Under the circuit board of a battery module lies a steel tray, and the board's soldered joints must never touch it. Design the insulation between them. The tray's flat top is 33 mm wide. From its rear edge, a 4.2 mm standoff rises at 7.5 mm on the centreline and two more at 107 mm, 11.5 mm to either side. Live joints lie between 12 and 94 mm, flush with the board's underside, 2 mm above the tray. The board is wrapped in a 0.2 mm sleeve from 14 to 96 mm, and foam strips 0.8 mm thick go between sleeve and insulation, so that the pack is bedded on the tray when a hand presses on it with 30 N. The material must be UL 94 V-0. Yearly need: 50,000.

This piece insulates and also fills a gap. Of the 2 mm between tray and board, the sleeve takes 0.2 mm and the foam 0.8 mm, which leaves exactly 1 mm. A thin film would insulate too, but the pack would then hang from the board's screws.

I choose self-adhesive polycarbonate sheet, V-0, 1 mm thick, cut on a steel-rule die. It is 33 mm wide, the whole flat of the tray. Its length of 103 mm runs from the rear edge to past the last live joint and stops 1.9 mm short of the front standoffs, so only the rear one needs a hole. That hole is 5 mm, 0.4 mm clear all round for placing by hand. The corners have a 1 mm radius.

The model, in FreeCAD:

```python
"""Board insulator. Its middle is x = y = 0 and its underside z = 0; the tray's rear edge is at x = -51.5, and +x runs forward.

SCREWS (the standoffs) and INSULATOR_X are measured from the board's middle, 62.5 ahead of that edge.
"""

import FreeCAD as App
import Part
from FreeCAD import Vector

SCREWS = [(-55, 0), (44.5, -11.5), (44.5, 11.5)]
FILM_R = 1
INSULATOR_X, INSULATOR_L, INSULATOR_W, INSULATOR_HOLE = -11, 103, 33, 5
INSULATOR_T = 1  # with the foam strips it fills the gap under the sleeve and beds the pack on the tray


def film(length, width, corner, thickness):
    box = Part.makeBox(length, width, thickness, Vector(-length / 2, -width / 2, 0))
    upright = [e for e in box.Edges if e.BoundBox.ZLength > thickness / 2]
    return box.makeFillet(corner, upright)


hole = Part.makeCylinder(
    INSULATOR_HOLE / 2, INSULATOR_T + 2, Vector(SCREWS[0][0] - INSULATOR_X, 0, -1)
)
insulator = film(INSULATOR_L, INSULATOR_W, FILM_R, INSULATOR_T).cut(hole)

result = insulator
Part.show(result)
```
